At the shaft end of a servo motor, one ring has to hold the shaft seal and keep the front bearing in place. Zero is the flange face; plus is toward the shaft end, in mm.

- Shaft seal: 35 outside, 7 wide, on a 19 shaft.
- Bearing: outer race 47 across, front face at -3. It must be held there against 60 N forward, also when its seat is loose from heat.
- A circlip on the shaft, up to 27 across, turns between -3 and -1.7.
- Housing: recess 63 across with its floor at 0, inside a spigot 70 across that ends at +3. Four M3 tapped holes on a 56 circle, at 0, 90, 180 and 270 degrees.
- An O-ring 47 x 1.5 lies in a step whose floor is at -0.9.
- The machine's bore is 70; a coupling may start at +15.
- Water jets; 30,000 a year.

Everything here is round about one axis, and seal and bearing need true faces, so the ring is turned from 6061-T6 and then drilled.

A nose 46.8 across reaches back to -3 and presses on the bearing's outer race. For the screws' force to go there, no other metal may touch: the back face stops at +0.3 and the rim at +3.2, 0.2 clear of the spigot. The back face also closes the O-ring's step to 1.2 mm, a fifth less than the cord.

A 62.97 pilot centres the ring in its recess. The seal's seat is 35 across and 7 deep, with a lead-in, so the seal ends flush at +7.5. A lip with a 30 bore backs it up. Behind the lip the bore opens to 41, which leaves the circlip free to turn, with 0.7 mm in front of it.

The screw heads are sunk 3.3 into the face, so nothing stands in the coupling's way.

The model, in OpenSCAD:

```openscad
// Seal carrier. It is the front bearing's cap as well.

$fn = 180;
eps = 0.01;

LEAD_IN = 0.3;  // chamfer on turned edges
LEAD_IN_L = 0.9;  // its length where a seal or a bearing slides over it
SPIGOT_H = 3;
RECESS_D = 63;  // seat of the seal carrier
SHOULDER_D = 41;
M3_CLEAR = 3.4;
FRONT_OD = 47;
FRONT_BEARING_Z = -3;
CARRIER_D = 66;
CARRIER_Z = 7.5;
CARRIER_PLAY = 0.03;  // its pilot in the spigot
CARRIER_BACK_Z = 0.3;
CLAMP_PLAY = 0.2;  // its nose clamps the bearing's outer ring, so its rim stands clear of the spigot
CLAMP_GAP = 0.2;
CLAMP_PCD = 56;
CLAMP_SINK_D = 6.5;
CLAMP_SINK = 3.3;
SEAL_OD = 35;
SEAL_W = 7;
SEAL_LIP_ID = 30;
SEAL_LIP_T = 1.5;

// Outside from the rear to the front, and bore from the front to the rear, as (radius, z).
module seal_carrier_outline() {
    pilot_r = (RECESS_D - CARRIER_PLAY) / 2;
    nose = (FRONT_OD - CLAMP_PLAY) / 2;
    floor_z = CARRIER_Z - SEAL_W;
    rim = SPIGOT_H + CLAMP_GAP;
    outside = [
        [nose - LEAD_IN, FRONT_BEARING_Z],
        [nose, FRONT_BEARING_Z + LEAD_IN],
        [nose, CARRIER_BACK_Z],
        [pilot_r - LEAD_IN, CARRIER_BACK_Z],
        [pilot_r, CARRIER_BACK_Z + 2 * LEAD_IN],
        [pilot_r, rim],
        [CARRIER_D / 2, rim],
        [CARRIER_D / 2, CARRIER_Z - LEAD_IN],
        [CARRIER_D / 2 - LEAD_IN, CARRIER_Z]
    ];
    bore = [
        [SEAL_OD / 2 + LEAD_IN, CARRIER_Z],
        [SEAL_OD / 2, CARRIER_Z - LEAD_IN_L],
        [SEAL_OD / 2, floor_z],
        [SEAL_LIP_ID / 2, floor_z],
        [SEAL_LIP_ID / 2, floor_z - SEAL_LIP_T],
        [SHOULDER_D / 2, floor_z - SEAL_LIP_T],
        [SHOULDER_D / 2, FRONT_BEARING_Z]
    ];
    polygon(concat(outside, bore));
}

// Clearance hole and head sink of one clamp screw, down from the front face.
module clamp_screw_hole() {
    translate([0, 0, CARRIER_BACK_Z - 1])
        cylinder(d = M3_CLEAR, h = CARRIER_Z - CARRIER_BACK_Z + 2);
    translate([0, 0, CARRIER_Z - CLAMP_SINK])
        cylinder(d = CLAMP_SINK_D, h = CLAMP_SINK + eps);
}

difference() {
    rotate_extrude() seal_carrier_outline();
    for (k = [0:3])
        rotate([0, 0, 90 * k])
            translate([CLAMP_PCD / 2, 0, 0])
                clamp_screw_hole();
}
```
